- The thumb rests on this part at the top of a pipette, pushing down with up to 30 N. Gloved fingers also turn it to set the volume, with up to 0.1 N m against a lock.
- Datum (mm): underside of the knob's head, on the plunger axis, heights up.
- Knob's head: 13 across, 4.2 high, with a 7.2 well through its middle. The well's wall has two opposite windows, 3.5 wide, from 0 to 1.2. At right angles to them, two slots 1.6 wide and 1.3 deep cross the head's top.
- A calibration screw lies down the well, so the part must come off by hand and go back many times.
- Fully pressed, it dips into a round dish: 15.4 across at -0.3, 17.4 at 1.1, 18.1 at 2.3.
- Steam at 121 °C and ethanol wipes.
- 50,000 a year.

Push, turn and pull each get their own feature. The thumb's 30 N goes through a 1.4 mm top straight onto the knob's head.

Turning goes through two keys, 1.4 mm wide, in the head's slots. At 0.1 N m each carries 100 / (2 x 5.5) = 9 N, about 4 MPa on its side, so the snap legs are not twisted.

Two legs, 0.9 mm thick, reach down the well, and their 0.23 mm barbs catch in the windows. The barbs slope both ways, so a pull releases them. Passing the well bends a leg by about 0.23 mm, near 3% strain at its root. PP takes that repeatedly and stands the steam.

The outside is 17.4 mm across at mid-height and curves in below, following the dish with about 0.4 mm of room. Twelve notches round the top edge give gloved fingers a hold.

It is injection moulded. The middle of the core, between the legs, is a separate pin that draws back first, since the legs can't bend inward while it stands there. They then spring off the rest of the core.

The part in build123d (millimetres):

```python
"""Cap."""

from math import radians, tan
from build123d import *

DRAFT = 0.6
CUT, KEEP = Mode.SUBTRACT, Mode.INTERSECT
CAP_D = 17.4
CAP_H = 5.6
CAP_WAIST = 2.8
CAP_NOTCHES = 12
KNOB_HEAD_D = 13
KNOB_HEAD_H = 4.2
SPLINES = 2
WELL_D, CAP_CATCH, CAP_BARB, CAP_LEG_W, CAP_LEG_T = 7.2, 1.2, 0.23, 3.2, 0.9  # the cap's legs catch in the knob's well


def lean(length):
    return length * tan(radians(DRAFT))


def outline(*run, plane=Plane.XZ):
    """A closed outline through corners; a list among them is a smooth curve."""
    ends = [(step[0], step[-1]) if isinstance(step, list) else (step, step) for step in run]
    with BuildSketch(plane) as sketch:
        with BuildLine():
            for step, (_, last), (following, _) in zip(run, ends, ends[1:] + ends[:1]):
                if isinstance(step, list):
                    Spline(*step)
                Line(last, following)
        make_face()
    return sketch.sketch


def peg(d, start, end, at=(0, 0)):
    """A round of diameter d at the height start, with draft toward the height end."""
    with BuildPart() as part:
        with Locations(Plane((*at, start), z_dir=(0, 0, end - start))):
            Cone(d / 2, d / 2 - lean(abs(end - start)), abs(end - start), align=(Align.CENTER, Align.CENTER, Align.MIN))
    return part.part


def spokes(floor, width, low, high, taper=0):
    """Two opposite bars outside the radius floor: they bound the legs and form the keys."""
    with BuildPart() as part:
        with BuildSketch(Plane.XY.offset(low)):
            with PolarLocations(2, SPLINES):
                Rectangle(5, width, align=(Align.MIN, Align.CENTER))
        extrude(amount=high - low, taper=taper)
        if floor:
            add(peg(2 * floor, high, low) if taper else Solid.make_cylinder(floor, high - low, Plane.XY.offset(low)), mode=CUT)
    return part.part


r, mouth, leg = CAP_D / 2, KNOB_HEAD_D / 2 + 0.05, WELL_D / 2 - 0.03
barb, catch = leg + CAP_BARB, CAP_CATCH + 0.05
with BuildPart() as cap:
    revolve(outline((mouth + 0.05, 0), [(7.3, 0), (8.3, 1.2), (r, CAP_WAIST), (8.25, 4.5), (6.8, CAP_H)], (0, CAP_H), (0, KNOB_HEAD_H), (mouth, KNOB_HEAD_H)), Axis.Z)
    with Locations((0, 0, CAP_H + 0.7)), PolarLocations(r + 0.3, CAP_NOTCHES):
        Sphere(2.3, mode=CUT)
    with BuildPart():  # two legs, whose barbs slope both ways, so that it pulls off with about 20 N
        revolve(outline((leg - CAP_LEG_T, KNOB_HEAD_H), (leg - CAP_LEG_T + 0.05, 0.15), (leg - 0.1, 0.15), (barb, 0.7), (barb, catch - CAP_BARB), (leg, catch), (leg, KNOB_HEAD_H)), Axis.Z)
        add(spokes(0, CAP_LEG_W - 0.1, 0, KNOB_HEAD_H, -DRAFT), mode=KEEP)
    add(spokes(WELL_D / 2 + 1, 1.4, KNOB_HEAD_H - 1.2, KNOB_HEAD_H), rotation=(0, 0, 90))  # keys

result = cap.part
```
